- Clamps a jewel orifice to the end of a water-jet nozzle tube. Operators change the orifice often, with a spanner.
- Datum: the tube's end face, with distances along the jet.
- The tube is 9.53 mm outside and has a 3/8-24 UNF thread, 14 mm long, from its end.
- The orifice's mount is 8 mm in diameter and 6.5 mm long. Its cone seats inside the tube, and its flat back stands 4.5 mm beyond the end face.
- The jet is 0.2 mm thick and leaves from the middle of the mount's back.
- Water at 3,000 bar acts on the cone's 4 mm seal line and pushes the mount out with 3.8 kN.
- If the cone leaks, pressure must not build up inside the nut.
- Constant spray. 300 a year, plus spares.

Everything here follows the 3.8 kN thrust. The spanner must clamp the cone harder than that, or it lifts and leaks. At 9 Nm on a pasted thread, with a nut factor of 0.15, the clamp is 9 / (0.15 × 0.00953) ≈ 6,300 N. With the water's push added, the nut carries at most 10.1 kN. The mount's back rests on a floor 4 mm thick with a 3 mm hole for the jet. Shear round the 8.5 mm room above it is at most 10,100 / (π × 8.5 × 4) ≈ 95 MPa; 304 yields in shear at about 118 MPa. The floor would get there at about 12.6 Nm, which a hand on a plain spanner easily passes, so operators need a torque spanner set to 9 Nm. The thread holds over 9.5 mm of its length.

The nut must press on the mount and never run out of thread first. Its thread therefore goes 2 mm deeper than the tube's end when the cone is seated.

A 1.5 mm weep hole leads from the room beside the mount to the outside, so a leaking cone shows itself as a drip and cannot load the nut.

The body is 15 mm across and 18 mm long, turned from 304 against the spray. On the tube's 316 thread it would gall when dry, so anti-seize paste goes on the thread, and not on the cone, at every change of orifice. Two flats 13 mm apart, 8 mm high, take the spanner. The weakest ring, between flats and thread, has about 95 mm² and sees at most 106 MPa, about half of the 205 MPa at which 304 yields.

The model, in FreeCAD:

```python
"""Nozzle nut. Z = 0 is its outer face, where the jet leaves toward -Z; the tube's end face lies at Z = 8.5."""

import FreeCAD as App
import Part
from FreeCAD import Vector

X, Y, Z = Vector(1, 0, 0), Vector(0, 1, 0), Vector(0, 0, 1)

NOZZLE_TUBING_D = 9.53
NUT_FLOOR, NUT_FLATS, NUT_FLATS_H = 4, 13, 8

# Half section of the turned piece, with all edges chamfered: (radius, height)
edge = 0.5
outer_r, end = 15 / 2, 18
jet_r = 3 / 2
relief_r, relief_end = 8.5 / 2, NUT_FLOOR + 2.5
tube_r = NOZZLE_TUBING_D / 2
step_edge = 0.4 * (tube_r - relief_r)  # the narrow step takes a smaller chamfer

NOZZLE_NUT = [
    (outer_r - edge, 0),
    (outer_r, edge),
    (outer_r, end - edge),
    (outer_r - edge, end),
    (tube_r + edge, end),
    (tube_r, end - edge),
    (tube_r, relief_end),
    (relief_r + step_edge, relief_end),
    (relief_r, relief_end - step_edge),
    (relief_r, NUT_FLOOR),
    (jet_r + edge, NUT_FLOOR),
    (jet_r, NUT_FLOOR - edge),
    (jet_r, edge),
    (jet_r + edge, 0),
]
points = [Vector(r, 0, z) for r, z in NOZZLE_NUT]
section = Part.Face(Part.makePolygon(points + points[:1]))
nut = section.revolve(Vector(0, 0, 0), Z, 360)

# Wrench flats
flats = [
    Part.makeBox(4, 20, NUT_FLATS_H, Vector(x, -10, 0))
    for x in (-NUT_FLATS / 2 - 4, NUT_FLATS / 2)
]

# Weep hole, from one flat into the bore
NUT_WEEP = Part.makeCylinder(1.5 / 2, 2.5, Vector(NUT_FLATS / 2, 0, NUT_FLOOR + 1.3), -X)

nut = nut.cut(flats).cut(NUT_WEEP)

result = nut
Part.show(result)
```
